A recirculating chiller controls its liquid by a temperature probe that enters the tank from below. This part keeps the probe dry and in the midst of the liquid.

- Probe: 4 mm across, 50 mm long, with its leads at the lower end. It is put in from below after the tank has been welded and foamed, and is held in the part by glue.
- Datum: upper face of the tank floor, stainless 304, 1.21 mm thick, with an 8.2 mm hole. The part passes through it, with a tight joint.
- The lowest liquid level is 37.8 mm above the datum. The part must be covered even then.
- The reading serves to hold the liquid within 2 K, so it must follow the liquid and not the floor.
- Under the floor are 18 mm of foam.
- Water with up to 50% glycol, −20 to 25 °C, at tank pressure; no leak to the probe.
- Quantity: 1,500 a year.

A blind sleeve lets the probe be fitted without opening the liquid side. Turned from 8 mm stainless 304 bar and drilled from one end, it has no seam at its tip; the only weld is at the floor.

It is 36 mm long. With 2 mm left under the floor for the weld, its tip stands 32.8 mm up in the tank, 5 mm below the lowest level. The probe's sensing end is then about 30 mm above the floor, where it reads liquid and not sheet metal.

The bore is 4.1 mm for the 4 mm probe. The 0.05 mm gap all round lets it slide in, and is thin enough to pass heat well. The bore ends in the cone of an ordinary drill and leaves 1.5 mm of metal at the tip. A 0.3 mm chamfer breaks the outer edge at the mouth. The part is tumbled, and passivated against the glycol mix.

CAD program (CadQuery, mm):

```python
"""Probe pocket, drawn upside down: the mouth is at z = 0 and the tip at z = -36.

In the tank the tip points up, and the mouth lies 3.2 mm below the upper face of the floor.
"""

import cadquery as cq

POCKET_D = 8
POCKET_L = 36
POCKET_BORE = 4.1
POCKET_END = 1.5


def turned(*profile):
    """A solid of revolution from (diameter, z) corners."""
    return (
        cq.Workplane("XZ")
        .polyline([(d / 2, z) for d, z in profile])
        .close()
        .revolve(360, (0, 0, 0), (0, 1, 0))
    )


result = turned(
    (POCKET_BORE, 0),
    (POCKET_D - 0.6, 0),
    (POCKET_D, -0.3),
    (POCKET_D, -POCKET_L),
    (0, -POCKET_L),
    (0, POCKET_END - POCKET_L),
    (POCKET_BORE, POCKET_END - POCKET_L + 0.3 * POCKET_BORE),
)
```
